The service doors of an outdoor-type control cabinet are flat steel sheets, screwed on against a flat frame. In a greenhouse, dew and drips run down them all day. Provide the seal between door and frame.

From the centre of the frame's opening:
- The opening is 302 wide and 352 high, with 10 mm corner radii.
- The door is 342 wide. It reaches 196 up and 219.5 down.
- Six M4 screws pass through, at ±159 across and at −184, 0 and +184 up.
- With the screws tight, the gap between door and frame is 1.4.
- The door is opened for service, and the seal should stay on it.

60 a year.

A gap of 1.4 mm suits a flat foam seal. I use 2 mm closed-cell foam, which is squeezed by 30 %. Open-cell foam would soak up the dew. The sheet is self-adhesive, so the seal stays on the door when it comes off.

The seal is one closed ring, 342 × 392 mm outside and 20 mm wide, so its straight sides end at the opening's edge. A ring cut in one piece has no butt joints to leak. It stops above the door's lower end, because only the opening has to be sealed.

The screws pass through 5 mm holes in the ring. Toward the opening 5.5 mm of foam remains beside each hole, and 9.5 mm toward the outside, so the gap is closed round the screws as well.

At 60 a year the laser cuts the ring straight from the sheet, with no punching die.

The part in build123d (millimetres):

```python
"""Door gasket."""

from functools import cache
from types import SimpleNamespace
from build123d import *

FLAT_SEAL = SimpleNamespace(t=2, squeezed=1.4)  # behind doors and hatches
DOOR = SimpleNamespace(x=250, z=575, w=342, h=392, gap=1.5, lap=20, frame_t=2)
UP, DOWN = (Align.CENTER, Align.CENTER, Align.MIN), (Align.CENTER, Align.CENTER, Align.MAX)


def rounded_ring(length, width, r, band):
    """The plan of a band that runs round inside a rounded rectangle."""
    with BuildSketch() as sketch:
        RectangleRounded(length, width, r)
        RectangleRounded(length - 2 * band, width - 2 * band, max(r - band, 2), mode=Mode.SUBTRACT)
    return sketch.sketch


def pegs(places, d, length, mode=Mode.ADD, align=UP):
    with Locations(*places):
        Cylinder(d / 2, length, align=align, mode=mode)


def cut_through(places, d, depth):
    pegs(places, d, depth, Mode.SUBTRACT, DOWN)


DOOR_SCREWS = [(u, v) for u in (-DOOR.w / 2 + 12, DOOR.w / 2 - 12) for v in (-DOOR.h / 2 + 12, 0, DOOR.h / 2 - 12)]


@cache
def make_door_gasket():
    with BuildPart() as part:
        extrude(rounded_ring(DOOR.w, DOOR.h, 5, DOOR.lap), FLAT_SEAL.t, dir=(0, 0, 1))
        cut_through([Pos(*p, FLAT_SEAL.t) for p in DOOR_SCREWS], 5, FLAT_SEAL.t)
    return part.part


result = make_door_gasket()
```
